Last fixed piece of a robot wrist: it holds the twist axis's gear and output bearing. z runs forward along that axis from the wrist centre.

- Behind: wrist body, face at z 56, 90 × 78 mm, four M5 threads at ±36 and ±30 mm.
- Gear: fixed ring Ø50, front face at z 68, six M3 on Ø44 from behind; a cartridge fills the same Ø50 behind it and runs on to z 50 in the wrist body's own Ø50 bore, which centres the housing. The turning cup and hub need Ø36.
- Bearing: 30 × 55 × 10, rear face at z 91. A 0.5 mm shim, Ø42, turns behind its inner ring.
- Front: retainer Ø78, seated at z 103, Ø55 spigot, six M3 on Ø68.
- Near side, 39 mm off the axis: a setting bar's 4 mm pin at z 80, 8 mm below the axis.

It must be filled with grease from outside. Peak loads are 35 N m bending and 15 N m twist. Spatter. 400 a year.

Gear and bearing must share one centre line, and the outside should run on from the wrist body. A 90 × 78 × 47 mm block of 6061-T6, milled from both ends and drilled from the near side, does both without a core.

From behind I bore Ø50, 12 mm deep, for cartridge and ring. From the front comes Ø55, 12 mm deep, for bearing and retainer, with a Ø47 relief, 2 mm deep, that clears the turning inner ring and its shim and leaves the outer ring a 4 mm shoulder. The Ø38 through bore leaves 1 mm round the hub.

Four M5 screws go in from the front through deep 9.5 mm counterbores in the corners. Those pass the Ø78 retainer by 3 mm, so the housing comes off with its output still assembled. At 35 N m across their shorter spacing each screw takes 35 / 0.060 / 2 = 292 N.

A cross-drilled M8 × 1 port on the near side leads grease into the gear room. The 4 mm zero hole beside it is 6 mm deep. The port lies at z 83, where its 7 mm drill leaves 1.9 mm to the end of the nearest of the gear ring's M3 core holes and 2.5 mm to the relief. At z 81 it would pass that core hole by only 0.05 mm, and break into it.

The model, in CadQuery:

```python
"""Twist housing. x points up, and the near side is -y."""

import cadquery as cq

LEAD_IN = 0.5  # chamfer at the mouth of a bored seat
PITCH = {3: 0.5}
CLEAR = {5: 5.5}
COUNTERBORE = {5: 9.5}
SMALL_ZERO_PIN = 4

CUP = 50
SPLINE_HOLES = (44, 6)
BODY_R, BODY_HALF, BODY_FRONT, BODY_CORNER = 45, 39, 56, 12
TWIST_SPLINE = 68
TWIST_FRONT = 103
TWIST_SCREWS, TWIST_SCREW_SEAT = (36, 30), 71
TWIST_BEARING, TWIST_BEARING_Z = (30, 55, 10), 91
TWIST_PLUG = (13, -BODY_HALF, 83)  # its drill passes between the gear ring's core holes and the bearing's relief
TWIST_ZERO = (-8, -BODY_HALF, 80)
ZERO_DEPTH = 6
RETAINER_SCREWS = (68, 6)


def spun(points):
    """The solid of revolution of (radius, z) points."""
    return cq.Workplane("XZ").polyline(points).close().revolve(360, (0, 0, 0), (0, 1, 0))


def tap(plane, circle, count, d, depth):
    """Blind tapped holes: the core hole goes three pitches deeper."""
    r, deep = (d - PITCH[d]) / 2, depth + 3 * PITCH[d]
    tool = spun(
        [(0, 0.5), (d / 2, 0.5), (d / 2, -depth), (r, -depth), (r, -deep), (0, -deep - 0.36 * r)]
    ).val()
    return (
        cq.Workplane(plane)
        .polarArray(circle / 2, 0, 360, count)
        .eachpoint(lambda loc: tool.moved(loc), True)
    )


cup_r, bearing_r, bore_r = CUP / 2, TWIST_BEARING[1] / 2, 38 / 2
bore = spun(
    [
        (0, BODY_FRONT),
        (cup_r + LEAD_IN, BODY_FRONT),
        (cup_r, BODY_FRONT + LEAD_IN),
        (cup_r, TWIST_SPLINE),
        (bore_r, TWIST_SPLINE),
        (bore_r, TWIST_BEARING_Z - 2),
        (bearing_r - 4, TWIST_BEARING_Z - 2),
        (bearing_r - 4, TWIST_BEARING_Z),
        (bearing_r, TWIST_BEARING_Z),
        (bearing_r, TWIST_FRONT - LEAD_IN),
        (bearing_r + LEAD_IN, TWIST_FRONT),
        (0, TWIST_FRONT),
    ]
)

rear = cq.Plane(origin=(0, 0, TWIST_SPLINE), xDir=(1, 0, 0), normal=(0, 0, -1))
front = cq.Plane(origin=(0, 0, TWIST_FRONT), xDir=(1, 0, 0), normal=(0, 0, 1))

# the zero pin's hole ends in the drill's point
zero_hole = (
    spun(
        [
            (0, 0),
            (SMALL_ZERO_PIN / 2, 0),
            (SMALL_ZERO_PIN / 2, -ZERO_DEPTH),
            (0, -ZERO_DEPTH - 0.18 * SMALL_ZERO_PIN),
        ]
    )
    .rotate((0, 0, 0), (1, 0, 0), 90)
    .translate(TWIST_ZERO)
)

housing = (
    cq.Workplane("XY", origin=(0, 0, BODY_FRONT))
    .box(2 * BODY_R, 2 * BODY_HALF, TWIST_FRONT - BODY_FRONT, centered=(True, True, False))
    .edges("|Z")
    .fillet(BODY_CORNER)
    .cut(bore)
    .cut(tap(rear, *SPLINE_HOLES, 3, 8))
    .cut(tap(front, *RETAINER_SCREWS, 3, 8))
    .copyWorkplane(cq.Workplane(front))
    .rarray(2 * TWIST_SCREWS[0], 2 * TWIST_SCREWS[1], 2, 2)
    .cboreHole(CLEAR[5], COUNTERBORE[5], TWIST_FRONT - TWIST_SCREW_SEAT)
    .copyWorkplane(cq.Workplane("XZ", origin=TWIST_PLUG))
    .cboreHole(7, 8, 11, BODY_HALF - 5)  # grease goes in here
    .cut(zero_hole)
)

result = housing
```
